- Carries the swinging fuse holder of an outdoor cutout, and 100 A. 20,000 a year.
- Datum: the holder's journal axis; x forward, z up, y across.
- Above: a steel insert, 28 wide, underside at z = 41, ending at x = -50. M10 bolt with a 10 mm square neck at x = -67. A terminal pad is clamped below this part.
- Holder: 15 mm journals, 75.8 across their ends; between them cams 59 wide, radius 18, centred at z = 5 when shut. A lifting eye then reaches z = 51 behind the axis. A flat 8 mm from the axis cuts off the cams' underside: shut, it rises 20° to the rear; at 70° it stands upright behind the axis.
- Motion: shut at 0°, falls forward to 165° and must stop there. It lifts out by hookstick from 70°, and goes back in the same way.
- At 165°, radial shoulders on the cams (radius 10 to 22, free from y = 16 to 29.5 each side) point almost straight down, 13° to the rear.
- Two contact strips, 12 wide at y = ±23.5, fixed by 4 mm rivets at x = -42 and -32, press on the cams from behind.
- Loads: 145 N m at the stop; upward recoil when the fuse blows.

The stop sets the material. On shoulders with a mean radius of 16.5 mm, 145 N m makes about 9 kN, and the journals push back as hard. Aluminium bronze takes this, conducts and resists weather; ordinary cast brass yields at half the stress.

A 10 mm roof bolts under the insert, and a lug on it squares the hinge on the insert's end. Two 12 mm cheeks stand 62 mm apart, which leaves the cams 1.5 mm each side. The journals drop into open slots 15.5 wide. The jaws flare by 4 mm, so that a holder on a long stick finds its way in.

Stops 13 mm wide stand inside the cheeks, facing the shoulders squarely. Their overhang keeps the journals in the slots during the blow. Ramped guards over the cams press the holder down as it shuts and catch the recoil after 0.8 mm. A 32 mm window lets the lifting eye through the roof.

Investment casting forms slots, stops and guards together, with slides in the wax die. Only the rivet holes are drilled; the contact seats are linished.

The part in CadQuery (millimetres):

```python
"""Hinge."""

from math import atan2, cos, degrees, hypot, radians, sin, tan
import cadquery as cq

INSERT_Z = 256
FLAT_T = 12
FLAT_W = 28
LOWER_FLAT_END = 17
LOWER_BOLT_X = 69
BOLT_SQUARE = 11
JOURNAL_X = 136
JOURNAL_Z = -303
POCKET_R = 7.75
HINGE_W, CHEEK_T, ROOF_T, WINDOW_W, WINDOW_R, HORN_X, HORN_Z = 86, 12, 10, 32, 10, 16.5, 26
ROOF_Z = -INSERT_Z - FLAT_T / 2 - JOURNAL_Z
ROOF_BACK, ROOF_BACK_W, CHEEK_BACK, WINDOW_BACK, JAW_Z = -78, 42, -57, -45, -23
GUARD_BACK, GUARD_W, GUARD_RAMP, RECOIL = -15, 10, 38, 0.8
FLARE = 4
CONTACT_Y = 23.5
RIVET_D, RIVET_PLAY, RIVET_X = 4, 0.1, (-42, -32)
CAM_R = 18
CAM_RISE = 5
LIFT_OUT = 70
STOP_ANGLE, STOP_R, STOP_W, STOP_END = 257, (9.5, 24), 13, (-40, 16)  # the stops' faces point at the journal's axis


def polar(start, length, angle):
    return start[0] + length * cos(radians(angle)), start[1] + length * sin(radians(angle))


STOP_NOSE, STOP_FOOT = (polar((0, 0), r, STOP_ANGLE) for r in STOP_R)
RIVETS = [(x, y) for y in (-CONTACT_Y, CONTACT_Y) for x in RIVET_X]


def outline(*corners):
    """A face through corners (x, y), or (x, y, radius) where they are rounded."""
    if sum(a[0] * b[1] - a[1] * b[0] for a, b in zip(corners, corners[1:] + corners[:1])) < 0:
        corners = corners[::-1]
    shape = cq.Sketch().polygon([c[:2] for c in corners + corners[:1]])
    for x, y, radius in sorted((c for c in corners if len(c) == 3), key=lambda c: c[2]):
        shape = shape.reset().vertices(cq.selectors.NearestToPointSelector((x, y, 0))).fillet(radius)
    return shape.reset()


def jaw_mouth():
    """The room between the horns, which flares upward and forward to lead the trunnion in."""
    inside = HINGE_W / 2 - CHEEK_T
    upward = (
        cq.Workplane("YZ")
        .polyline([(-inside, POCKET_R), (inside, POCKET_R), (inside + FLARE, HORN_Z + 1), (-inside - FLARE, HORN_Z + 1)])
        .close()
        .extrude(HORN_X)
    )
    forward = (
        cq.Workplane("XY")
        .polyline([(HORN_X - FLARE, -inside), (HORN_X - FLARE, inside), (HORN_X, inside + FLARE), (HORN_X, -inside - FLARE)])
        .close()
        .extrude(HORN_Z + 1, both=True)
    )
    return upward.union(forward)


def stop_side():
    # clear of the shut cam and the contact's tip
    return outline((*STOP_NOSE, 1), (*STOP_FOOT, 1), (-8.5, -22.5, 3), (-24, -7), (STOP_END[0], STOP_END[1] - 2), STOP_END,
                   (*polar(STOP_NOSE, 20, 90 + LIFT_OUT), 6))


def hinge_stops():
    """Lugs inside the cheeks that end the swing and run out as ribs; their overhang keeps the journals in their pockets."""
    inside = HINGE_W / 2 - CHEEK_T
    plan = outline((STOP_END[0], inside), (STOP_END[0], inside - 1), (GUARD_BACK, inside - STOP_W, 10), (0, inside - STOP_W), (0, inside))
    return (
        cq.Workplane("XZ")
        .placeSketch(stop_side())
        .extrude(-inside)
        .intersect(cq.Workplane("XY").placeSketch(plan).extrude(ROOF_Z, both=True))
        .mirror("XZ", union=True)
    )


def hinge_casting():
    bolt_x, seat = LOWER_BOLT_X - JOURNAL_X, ROOF_Z - ROOF_T
    ramp = polar((0, CAM_RISE + RECOIL), CAM_R, 90 + GUARD_RAMP)

    side = outline((ROOF_BACK, ROOF_Z), (ROOF_BACK, seat), (CHEEK_BACK, seat), (-4, JAW_Z, 10), (HORN_X - 1, JAW_Z, 10), (HORN_X, HORN_Z, 2),
                   (HORN_X - 5, HORN_Z, 2), (POCKET_R, 6), (POCKET_R, 0), (-POCKET_R, 0), (-POCKET_R, 6), (-9.5, 30), (-13, ROOF_Z))
    side = side.push([(0, 0)]).circle(POCKET_R, mode="s").reset()
    # it narrows to the tail
    half = [(ROOF_BACK, ROOF_BACK_W / 2), (CHEEK_BACK, HINGE_W / 2), (HORN_X + 1, HINGE_W / 2)]
    plan = cq.Workplane("XY").polyline(half + [(x, -y) for x, y in reversed(half)]).close().extrude(ROOF_Z, both=True)
    hinge = (
        cq.Workplane("XZ")
        .placeSketch(side)
        .extrude(HINGE_W / 2, both=True)
        .intersect(plan)
        .edges(">Z")
        .filter(lambda e: abs(e.Center().y) > 1)
        .fillet(2)
    )

    room = (
        cq.Workplane("XY")
        .box(-2 * ROOF_BACK, HINGE_W - 2 * CHEEK_T, 2 * seat)
        .edges(">Z and |X")
        .fillet(1.2)
    )
    # guards over the cams: they hold the journals down as the holder closes, and take the recoil
    guard = (
        cq.Workplane("XZ", origin=(0, HINGE_W / 2, 0))
        .polyline([(x, ramp[1] + (x - ramp[0]) * tan(radians(GUARD_RAMP))) for x in (GUARD_BACK, 0)] + [(0, ROOF_Z), (GUARD_BACK, ROOF_Z)])
        .close()
        .extrude(CHEEK_T + GUARD_W)
    )
    hinge = hinge.cut(room.cut(guard).cut(guard.mirror("XZ")))
    left, right = (cq.selectors.NearestToPointSelector((-POCKET_R, y, CAM_R + CAM_RISE)) for y in (-CONTACT_Y, CONTACT_Y))
    hinge = hinge.edges(left + right).fillet(2)

    hinge = hinge.cut(jaw_mouth()).union(hinge_stops())

    # window for the lifting eye, and the bolt's square
    openings = (
        cq.Sketch()
        .rect(-2 * WINDOW_BACK, WINDOW_W)
        .vertices()
        .fillet(WINDOW_R)
        .reset()
        .push([(bolt_x, 0)])
        .rect(BOLT_SQUARE, BOLT_SQUARE)
        .reset()
    )
    hinge = hinge.cut(cq.Workplane("XY", origin=(0, 0, ROOF_Z)).placeSketch(openings).extrude(-ROOF_T))

    # lug that squares the hinge on the insert's end
    face = bolt_x + LOWER_FLAT_END + 0.3
    hinge = hinge.union(
        cq.Workplane("XY", origin=(face, 0, ROOF_Z)).box(WINDOW_BACK - face, FLAT_W, 9, centered=(False, True, False))
    )

    beads = (
        cq.Workplane("XZ", origin=(-25.5, -HINGE_W / 2, 8.5))
        .slot2D(2 * hypot(22, 23) + 4.5, 4.5, degrees(atan2(-23, 22)))
        .extrude(2)
        .faces("<Y")
        .edges()
        .fillet(1.8)
        .mirror("XZ", union=True)
    )
    return hinge.union(beads)


result = (
    hinge_casting()
    .copyWorkplane(cq.Workplane("XY", origin=(0, 0, ROOF_Z)))
    .pushPoints(RIVETS)
    .hole(RIVET_D + RIVET_PLAY, ROOF_T)
)
```
